- Upright partition behind an enclosure's front drive row. It keeps that row's warm exhaust, which leaves outward, apart from fresh air entering on its inner side.
- Datum: x from the centre plane, y from the grille's front, z from the underside.
- Row's two cross walls, 0.91 mm thick: ends at x 41.7, front faces at y 5.0 and 113.4. End tabs 1.2 long, 6 high, centred at z 45 and 134.
- Light-pipe barb, 0.6 long: y 114.4 to 116, z 86.5 to 92.5.
- Channel wall face: x 27.6, with countersunk M3 holes at y 50 and 100, z 30 and 149.
- Outer duct wall: face x 198.8, starting at y 131.
- Next row: y 137.3.
- Board at z 10, covers at z 170.8.
- Visible through a black grille.
- One each side, mirrored: 8,000 a year.

One folded sheet can hold the cross walls and part the air. I use 1.21 mm galvanised steel, 157 mm high. A straight leg runs back along the row, then a bend sends the second leg across the gap to 0.3 mm from the duct wall.

The second leg slants from y 122 to y 135. The exhaust passage widens from about 5 to 18 mm towards its outlet, and the fresh-air passage is widest, about 15 mm, where its air enters. Each has most room where it carries most air.

Slots take the wall tabs for welding, and a window takes the light pipe's barb. Four holes hold clinched 14 mm standoffs, which keep the fresh-air passage open to the channel wall.

Slots and holes are placed evenly about mid-height, so the same piece turned over fits the other side. That makes one blanking die worthwhile, with a single brake bend. It is painted black after welding.

The part in OpenSCAD (millimetres):

```openscad
// Baffle. Parts the front row's exhaust from the fresh air for the other rows; turned over for the left side.

$fn = 96;

THIN = 0.91;
T = 1.21;
HEAVY = 1.9;
PLAY = 0.3;
SLACK = 0.8;  // where a catch or a plug has the tolerances of several sheets to take up
PRESS = 0.04;
CLINCH = 4.2;
LOW_X = 216;
TUB_Y = 2.5;
PITCH = 28.5;
LANES = 6;
CARRIER_L = 106.7;
CAGE_W = LANES * PITCH;
BAY = CARRIER_L / 2 + 0.4;
DUCT_X = LOW_X - T - 16;
CHANNEL_X = DUCT_X - CAGE_W - 0.2;
BAFFLE_X = CHANNEL_X + 14;
ROW_Y = 5 + THIN + BAY;
WALL_Z = [11, 168];
TABS_Z = [45, 134];
TAB_H = 6;
PIPE_T = 1.6;
GUIDE_Z = 89.5;
BAFFLE_SCREWS = [for (y = [50, 100], z = [30, 149]) [y, z]];
eps = 0.01;

// Sheet folded along a middle line, with an inside radius of one thickness
x = BAFFLE_X - T / 2;
bend_y = 122;
end_x = DUCT_X - PLAY;
end_y = 135;
slope = atan2(end_y - bend_y, end_x - x);
miter = T / 2 * tan((90 - slope) / 2);
dx = T / 2 * sin(slope);
dy = T / 2 * cos(slope);
bend_center = [x + 1.5 * T, bend_y - 3 * miter];
bend_steps = 24;

// Arc about the bend's centre, from the angle a to the angle b
function bend(r, a, b) = [
    for (i = [0:bend_steps])
        let (angle = a + (b - a) * i / bend_steps)
        bend_center + r * [cos(angle), sin(angle)]
];

module baffle() {
    translate([0, 0, WALL_Z[0]])
        linear_extrude(WALL_Z[1] - WALL_Z[0])
            polygon(concat(
                [[x - T / 2, TUB_Y]],
                bend(2 * T, 180, 90 + slope),
                [
                    [end_x - dx, end_y + dy],
                    [end_x + dx, end_y - dy]
                ],
                bend(T, 90 + slope, 180),
                [[x + T / 2, TUB_Y]]
            ));
}

// Cuts a drawing in y and z through the upright wall
module through_face() {
    translate([BAFFLE_X - HEAVY, 0, 0])
        rotate([90, 0, 90])
            linear_extrude(HEAVY + eps)
                children();
}

module screws() {
    for (p = BAFFLE_SCREWS)
        translate(p)
            circle(d = CLINCH - PRESS);
}

// Slots for the tabs of cross walls, and for the barbs of the light pipes
module tabs() {
    for (side = [-1, 1], z = TABS_Z)
        translate([ROW_Y + side * (BAY + THIN / 2), z + 0.1])
            square([THIN + 1, TAB_H + 0.2], center = true);
}

module barb() {
    translate([ROW_Y + BAY + THIN + PIPE_T / 2, GUIDE_Z])
        square([PIPE_T + 0.4, TAB_H + 2 * SLACK], center = true);
}

difference() {
    baffle();
    through_face() {
        screws();
        tabs();
        barb();
    }
}
```
